Moving plate of a tool slide. Datum: middle of its underside, travel along X.

- Tool on top: M8 at (±46, ±62), often changed; 4.3 kN along X.
- Key 16 x 108 across X at X 17, seated 5 deep; M6 at Y ±19, ±43. Under it, a pin of 10 mm, head 12 x 2, at (17, 32).
- Rail below, 23 wide, full length, let in 3, located at Y 11.5; M6 x 18 screws at X 0, ±60.
- Bracket ears, 18 x 28 at Y ±46 from X -76.5, let in 3: M6 from above at (-70, ±43), from below at (-55.5, ±46). They thrust toward -X.
- Legs, 24 x 12 at Y ±49 from X 80 inward, let in 2: M6 from above at X 64, 5 mm dowels at X 74.
- Screw heads of 13 mm pass at (-13, ±47) and (42, ±47).
- Room 175 x 165 x 18; dry; 300 a year.

Tools are bolted on and off here, so the threads should be steel. The plate is milled from C45, ground on both faces and nickel plated; it measures 160 x 149 x 17 mm.

Thickness follows from holes that meet from two sides. The outer rail holes start 3 mm up and end, with their drill points, at 15.4 mm, so the tool face stays closed over them. The counterbores for bracket and leg screws are 10 mm deep and leave 4 and 5 mm under the heads.

The rail's slot is 23.2 mm wide, with its rear flank as the datum and the play in front. Each ear has a pocket whose -X wall takes the thrust; relieved corners let the square ear reach it. The leg pockets open at the plate's end. The four passages are 16 mm, three of them tapped M16 x 1.5, and the pin's head sinks below the keyway's floor, where the key will cover it.

The model, in CadQuery:

```python
"""Top plate."""

from math import radians, tan
import cadquery as cq


class Metric:
    """A thread, with the hole and the counterbore for its ISO 4762 screw."""

    def __init__(self, d, pitch, clear=0, sink=0):
        self.d = d
        self.pitch = pitch
        self.clear = clear
        self.sink = sink

    @property
    def core(self):
        return round(self.d - self.pitch, 1)


M6 = Metric(6, 1, 6.6, 11)
M8 = Metric(8, 1.25, 9, 15)
M16_FINE = Metric(16, 1.5)
corner = 3  # upright corners, 45 degrees
edge = 0.5  # edges and lead-ins, 45 degrees
small_edge = 0.3  # lead-ins of slots and pockets
wide_lead = 1  # mouths of the counterbores
drill_angle = 140
drill_past = 2  # full drill diameter beyond a tap or reamer
ream_stock = 0.2  # on the diameter
dowel_d, dowel_length = 5, 12  # tolerance m6
pin_press = 0.02
press_d, press_depth = dowel_d - pin_press, dowel_length / 2  # the hole that holds it
rail_width = 23
rail_pitch = 60
block_screw_x = 27.5
block_screw_y = 47
stop_y = 49
absorber_y = 32
striker_d = 10
striker_sink_d = 12.5
striker_sink_depth = 2.2
plate_length, plate_width, plate_thick = 160, 149, 17
plate_x = -14.5  # its middle at home, from the middle of the four screws whose heads pass through it
rail_slot_width, rail_slot_depth = rail_width + 0.2, 3  # the rear flank is the rail's datum, the play is in front
tool_screw_x, tool_screw_y, tool_screw_lead = 46, 62, 1.5
spare_hole_x = 69  # two M6 on the middle line, for the tool's cable clamps
plate_sink_depth, blind_thread_depth = 10, 9.5
leg_pocket_depth, foot_pocket_r, foot_pocket_play = 2, 3.5, 0.3
ear_pocket_depth, ear_relief_d, ear_relief_inset = 3, 6, 2  # its left wall is the bracket's datum, and takes the thrust
key_x = 17
key_width, key_length, key_height, key_proud = 16, 108, 10, 5
key_screw_ys = (-43, -19, 19, 43)
bracket_x = -70
bracket_thick = 13
bracket_width = 110
window_width = 74
bracket_screw_y = 43
ear_foot_reach = 15
ear_foot_screw_x = 14.5
leg_width = 12
foot_length = 24
leg_screw_x = -16  # from its outer face
leg_dowel_x = -6
rail_slot_y = (rail_width - rail_slot_width) / 2
keyway_depth = key_height - key_proud
ear_width, ear_y = (bracket_width - window_width) / 2, (bracket_width + window_width) / 4
ear_pocket_length, ear_pocket_width = bracket_thick + ear_foot_reach + foot_pocket_play, ear_width + foot_pocket_play
leg_pocket_length, leg_pocket_width = foot_length + edge, leg_width + foot_pocket_play
SIDES = (-1, 1)
block_screws = [(i * block_screw_x, j * block_screw_y) for j in SIDES for i in SIDES]
rail_screws = [(k * rail_pitch, 0) for k in (-1, 0, 1)]
blind_rail_screws = rail_screws[::2]
middle_holes = [(k * spare_hole_x, 0) for k in (-1, 0, 1)]
striker_hole = (key_x, absorber_y)
key_screws = [(key_x, y) for y in key_screw_ys]
tool_screws = [(i * tool_screw_x, j * tool_screw_y) for j in SIDES for i in SIDES]
*tapped_ports, plain_port = [(x - plate_x, y) for x, y in block_screws]
ear_screws = [(0, j * bracket_screw_y) for j in SIDES]
ear_foot_screws = [(ear_foot_screw_x, j * ear_y) for j in SIDES]
bracket_screws = [(bracket_x, y) for _, y in ear_screws]
foot_screws = [(bracket_x + x, y) for x, y in ear_foot_screws]
ear_pockets = [(bracket_x - bracket_thick / 2 + ear_pocket_length / 2, j * ear_y) for j in SIDES]
ear_reliefs = [
    (x + i * (ear_pocket_length / 2 - ear_relief_inset), y + j * (ear_pocket_width / 2 - ear_relief_inset))
    for x, y in ear_pockets
    for j in SIDES
    for i in SIDES
]
leg_screws = [(plate_length / 2 + leg_screw_x, j * stop_y) for j in SIDES]
leg_dowels = [(plate_length / 2 + leg_dowel_x, j * stop_y) for j in SIDES]


def level(z):
    """A workplane at z that looks up."""
    return cq.Workplane("XY", origin=(0, 0, z))


def drill_point(d):
    return d / 2 / tan(radians(drill_angle / 2))


def blind_holes(points, z, d, depth, drill_d):
    """Drilled holes, tapped or reamed to d, that go up from a face at z."""
    drill_depth = depth + drill_past
    hole = (
        cq.Workplane("XZ")
        .polyline(
            [
                (0, 0),
                (d / 2 + edge, 0),
                (d / 2, edge),
                (d / 2, depth),
                (drill_d / 2, depth),
                (drill_d / 2, drill_depth),
                (0, drill_depth + drill_point(drill_d)),
            ]
        )
        .close()
        .revolve(360, (0, 0), (0, 1))
        .val()
    )
    return level(z).pushPoints(points).eachpoint(lambda loc: hole.moved(loc))


def pockets(points, length, width, depth):
    """Pockets with round corners, up from the underside."""
    return level(0).pushPoints(points).rect(length, width).extrude(depth).edges("|Z").fillet(foot_pocket_r)


plate = (
    cq.Workplane("XY")
    .box(plate_length, plate_width, plate_thick, centered=(True, True, False))
    .edges("|Z")
    .chamfer(corner)
    .faces(">Z")
    .edges()
    .chamfer(edge)
)

# Underside: the rail's slot, and a pocket for the foot of each leg and each ear
plate = (
    plate.pushPoints([(0, rail_slot_y)])
    .rect(plate_length, rail_slot_width)
    .cutBlind(rail_slot_depth)
    .cut(pockets([(plate_length / 2, j * stop_y) for j in SIDES], 2 * leg_pocket_length, leg_pocket_width, leg_pocket_depth))
    .cut(pockets(ear_pockets, ear_pocket_length, ear_pocket_width, ear_pocket_depth))
    .edges("<Z")
    .chamfer(small_edge)
    .pushPoints(ear_reliefs)
    .circle(ear_relief_d / 2)
    .cutBlind(ear_pocket_depth)
    .cut(blind_holes(foot_screws, ear_pocket_depth, M6.d, blind_thread_depth, M6.core))
    .cut(blind_holes(blind_rail_screws, rail_slot_depth, M6.d, blind_thread_depth, M6.core))
    .cut(blind_holes(leg_dowels, leg_pocket_depth, press_d, press_depth, dowel_d - ream_stock))
)

# Tool face: keyway 16 H7, four M8, and four large holes that also let the screws with 13 mm heads through
plate = (
    plate.copyWorkplane(level(plate_thick))
    .pushPoints([(key_x, 0)])
    .slot2D(key_length, key_width, 90)
    .cutBlind(-keyway_depth)
    .faces(">Z")
    .edges(
        cq.selectors.BoxSelector(
            (key_x - key_width, -key_length / 2 - 1, plate_thick - 1),
            (key_x + key_width, key_length / 2 + 1, plate_thick + 1),
        )
    )
    .chamfer(small_edge)
)
plate = (
    plate.copyWorkplane(level(plate_thick - keyway_depth))
    .pushPoints(key_screws)
    .cskHole(M6.d, M6.d + 2 * edge, 90)
    .pushPoints([striker_hole])
    .hole(striker_sink_d, striker_sink_depth)
    .copyWorkplane(level(plate_thick - keyway_depth - striker_sink_depth))
    .pushPoints([striker_hole])
    .cskHole(striker_d, striker_d + 2 * edge, 90)
)
plate = (
    plate.copyWorkplane(level(plate_thick))
    .pushPoints(tool_screws)
    .cskHole(M8.d, M8.d + 2 * tool_screw_lead, 90)
    .pushPoints([*tapped_ports, plain_port])
    .cskHole(M16_FINE.d, M16_FINE.d + 2 * edge, 90)
    .pushPoints(middle_holes)
    .cskHole(M6.d, M6.d + 2 * edge, 90)
    .pushPoints(bracket_screws + leg_screws)
    .cskHole(M6.sink, M6.sink + 2 * wide_lead, 90, plate_sink_depth)
    .pushPoints(bracket_screws + leg_screws)
    .hole(M6.clear)
)

result = plate
```
